One part must carry a meter socket's whole interior and earth it. Datum: the centre of its front face.

It stands on two pads pressed 5 mm forward out of the box's back, each 16 mm wide and 70 mm tall, 74 mm left and right and 8.5 mm behind the datum, each with an M5 nut. Insulating blocks fix with M5 screws 31.5 and 44.5 mm out on the centre line. Their teeth, 4.5 x 20 mm and 3 mm long, sit 21.25 mm out and 30 mm above and below. A neutral lug takes M5 screws 7.5 mm above and below centre; tails reach 7.3 mm back. An earth lug fixes with M5, 89 mm left and 20 mm down, its heel 97.5 mm out and its screw's tail 12.3 mm back.

Wire supports, 5 mm thick, lie beside the pad screws with their feet 5.25 mm off the centre line. Loads: 400 N at 36.5 mm to one side, and 37 N m twisting a block. Damp air; 100,000 a year.

Everything fixes from the front, so I fold a hat: a raised deck with a foot at each end. The deck stands 8.5 mm above the pads, which clears the 7.3 mm screw tails. The earth lug's screw passes beside the pad and ends 1.2 mm short of the box's back.

It is 3.04 mm galvanised steel, 70 mm wide and 194 mm long. The blocks' teeth enter notches open to the edges, with 0.1 mm of play a side, so they take the 37 N m before the screws do. Between the notches 39.6 mm of width remains. With 400 N on one side, and the feet bearing on the pads' inner edges, that section sees 7.8 N m / 61 mm3 = 128 MPa.

A progressive die makes it complete. The M5 threads run through collars extruded 2 mm, so no nuts are needed behind. Half-sheared studs, 5 mm across, keep the wire feet from spreading. The earth lug's thread is repeated at the opposite end, so the bridge can be fitted either way round. It stays unpainted, because it is the earth path.

CAD program (CadQuery, mm):

```python
"""Bridge."""

import math

import cadquery as cq

PLAY = 0.2
PAD_Y = 74
CUT = 0.1
JAW_X = 73 / 2
M5 = 5
M5_HOLE = 5.5
BRIDGE_T, BRIDGE_W, BRIDGE_H = 3.04, 70, 8.5  # 11 gauge
BRIDGE_DECK, BRIDGE_END, COLLAR_H = 57, 97, 2
BLOCK_SIDE = 17.5
BLOCK_R = 3
BLOCK_WALL = 4.5
FIXING_XS = (-5, 8)  # two screws hold a block down
TOOTH_Y = 20
TOOTH_L = 20
WIRE_D = 5
WIRE_Y = 5.25
STUD_D, STUD_H, STUD_XS = 5, 1.8, (70, 80)  # half-sheared studs on the bridge keep the feet together
BOND_Y = 7.5
GROUND_AT = 89
GROUND_Y = 20
NEUTRAL_YS = (BOND_Y, -BOND_Y)
FOOT_Z = BRIDGE_T - BRIDGE_H
SIDES = (-1, 1)
BRIDGE_TAPS = ([(s * (JAW_X + x), 0) for s in SIDES for x in FIXING_XS]
               + [(s * GROUND_AT, s * GROUND_Y) for s in SIDES] + [(0, y) for y in NEUTRAL_YS])
BRIDGE_HOLES = [(s * PAD_Y, 0) for s in SIDES]
STUDS = [(s * x, e * (WIRE_Y + (WIRE_D + STUD_D) / 2)) for x in STUD_XS for s in SIDES for e in SIDES]
TOOTH_X = BLOCK_WALL / 2 - BLOCK_SIDE
TEETH = [(s * (JAW_X + TOOTH_X), e * (TOOTH_Y + TOOTH_L / 2)) for s in SIDES for e in SIDES]


def both(half):
    """A symmetric run of points from its right half."""
    return [(-u, v) for u, v in reversed(half)] + half


# The sheet's two faces, with sharp 45 degree bends
MITRE = BRIDGE_T / 2 * math.tan(math.radians(22.5))
BRIDGE_FOOT = BRIDGE_DECK + BRIDGE_H - BRIDGE_T
TOP_LINE = both([(BRIDGE_DECK + MITRE, 0), (BRIDGE_FOOT + MITRE, FOOT_Z), (BRIDGE_END, FOOT_Z)])
BOTTOM_LINE = both([(BRIDGE_DECK - MITRE, -BRIDGE_T), (BRIDGE_FOOT - MITRE, -BRIDGE_H), (BRIDGE_END, -BRIDGE_H)])

bridge = (
    cq.Workplane("XZ")
    .polyline(TOP_LINE + BOTTOM_LINE[::-1])
    .close()
    .extrude(BRIDGE_W / 2, both=True)
)

# Inside of the bends, then outside
bridge = (
    bridge.edges("|Y")
    .filter(lambda e: abs(e.Center().x) < BRIDGE_END - 1 and -BRIDGE_H + 0.01 < e.Center().z < -0.01)
    .fillet(BRIDGE_T)
)
bridge = (
    bridge.edges("|Y")
    .filter(lambda e: abs(e.Center().x) < BRIDGE_END - 1 and not -BRIDGE_H + 0.01 < e.Center().z < -0.01)
    .fillet(2 * BRIDGE_T)
)

bridge = bridge.copyWorkplane(cq.Workplane("XY")).pushPoints(BRIDGE_HOLES).hole(M5_HOLE)

# For the blocks' teeth
notches = (
    cq.Workplane("XY")
    .pushPoints(TEETH)
    .rect(BLOCK_WALL + PLAY, TOOTH_L + 2 * PLAY)
    .extrude(-BRIDGE_T)
    .edges("|Z")
    .fillet(BLOCK_R / 2)
)
bridge = bridge.cut(notches)

studs = cq.Workplane("XY", origin=(0, 0, FOOT_Z)).pushPoints(STUDS).circle(STUD_D / 2).extrude(STUD_H)
dimples = (
    cq.Workplane("XY", origin=(0, 0, -BRIDGE_H))
    .pushPoints(STUDS)
    .circle((STUD_D - CUT) / 2)
    .extrude(STUD_H)
)
bridge = bridge.union(studs).cut(dimples)

for x, y in BRIDGE_TAPS:
    z = -BRIDGE_T if abs(x) < BRIDGE_DECK else -BRIDGE_H
    collar = cq.Workplane("XY", origin=(x, y, z)).circle((M5 + BRIDGE_T) / 2).extrude(-COLLAR_H)
    bridge = bridge.union(collar)  # extruded and tapped
bridge = bridge.copyWorkplane(cq.Workplane("XY")).pushPoints(BRIDGE_TAPS).hole(M5)

result = bridge
```
